- Piston of a double-acting cylinder, 40 mm bore and 115 mm stroke, in a log grapple.
- Runs in a honed steel barrel, with 175 bar on either side in turn.
- Rod: 20 mm, ending in a shoulder and an M16 × 1.5 thread 20 mm long, the first 3 mm of it relieved.
- Ends the stroke both ways: against a 20 mm round stop at the base, and against a 30 mm nose round the rod at the other end.
- It goes onto the rod after the gland, from the free end.
- Its length adds directly to the cylinder's, so keep it short.
- Seals must be standard; oil up to 60 °C. 300 cylinders a year.

Pressure comes from both sides, so the piston has two standard 30 × 40 × 7 mm lip seals, one facing each way. Each lies in an 8 mm groove. With lands of 4, 6 and 4 mm the whole length is 30 mm.

Ductile iron runs well on honed steel, so the lands guide the piston themselves, with 0.05 mm of clearance all round and no separate guide rings. It is turned from cast bar, with outside, grooves and thread in one chucking, which keeps them concentric.

The M16 × 1.5 hole is blind. Its closed 4 mm floor means that no oil can creep along the thread from one side to the other, so the joint needs no seal. The hole's bottom is bored flat, because the point of an ordinary 14.5 mm drill is 4.35 mm long and would come through the floor. About 17 mm of the rod's thread engages to take the 16.5 kN return pull. Thread lock keeps the piston from unscrewing as the load reverses. Two 4 mm holes in the closed face take a pin spanner, so the outside stays unmarked.

CAD program (build123d, mm):

```python
"""Piston."""

from build123d import *

BASE = (Align.CENTER, Align.CENTER, Align.MIN)
FLIP = Rot(180, 0, 0)
RUN = 0.05  # running clearance, taken off the shaft
LEAD = 0.5  # lead-in chamfer
DRILL_POINT = 0.3  # of the diameter, at 118 degrees
BORE = 40
PISTON_L, PISTON_LAND, PISTON_GROOVE_D, PISTON_GROOVE_L = 30, 4, 30, 8
ROD_THREAD = 16
ROD_PITCH = 1.5
PISTON_HOLE_DEPTH, PISTON_THREAD_L = 26, 23
SPANNER_HOLE = 4
SPANNER_DEPTH = 5
PISTON_SPANNER_R = 11


def groove(floor_d, rim_d, start, width):
    """Cuts a ring groove about the z axis."""
    with BuildPart(mode=Mode.PRIVATE) as ring:
        with BuildSketch(Plane.XY.offset(start)):
            Circle(max(floor_d, rim_d) / 2)
            Circle(min(floor_d, rim_d) / 2, mode=Mode.SUBTRACT)
        extrude(amount=width)
    add(ring.part, mode=Mode.SUBTRACT)


def blind_hole(d, depth):
    """Drills down from each current location, and leaves the drill's point."""
    with BuildPart(mode=Mode.PRIVATE) as drill:
        with BuildSketch(Plane.XZ):
            Polygon((0, 0), (0, -depth - DRILL_POINT * d), (d / 2, -depth), (d / 2, 0), align=None)
        revolve(axis=Axis.Z)
    add(drill.part, mode=Mode.SUBTRACT)


PISTON_GROOVES = (PISTON_LAND, PISTON_L - PISTON_LAND - PISTON_GROOVE_L)

with BuildPart() as piston:
    Cylinder((BORE - 2 * RUN) / 2, PISTON_L, align=BASE)
    chamfer(piston.edges().filter_by(GeomType.CIRCLE), LEAD)
    for start in PISTON_GROOVES:
        groove(PISTON_GROOVE_D, BORE, start, PISTON_GROOVE_L)
    with Locations((0, 0, PISTON_L)):
        Hole(ROD_THREAD / 2, PISTON_THREAD_L)
        Hole((ROD_THREAD - ROD_PITCH) / 2, PISTON_HOLE_DEPTH)
    with Locations(*[Pos(side * PISTON_SPANNER_R, 0) * FLIP for side in (-1, 1)]):
        blind_hole(SPANNER_HOLE, SPANNER_DEPTH)

result = piston.part
```
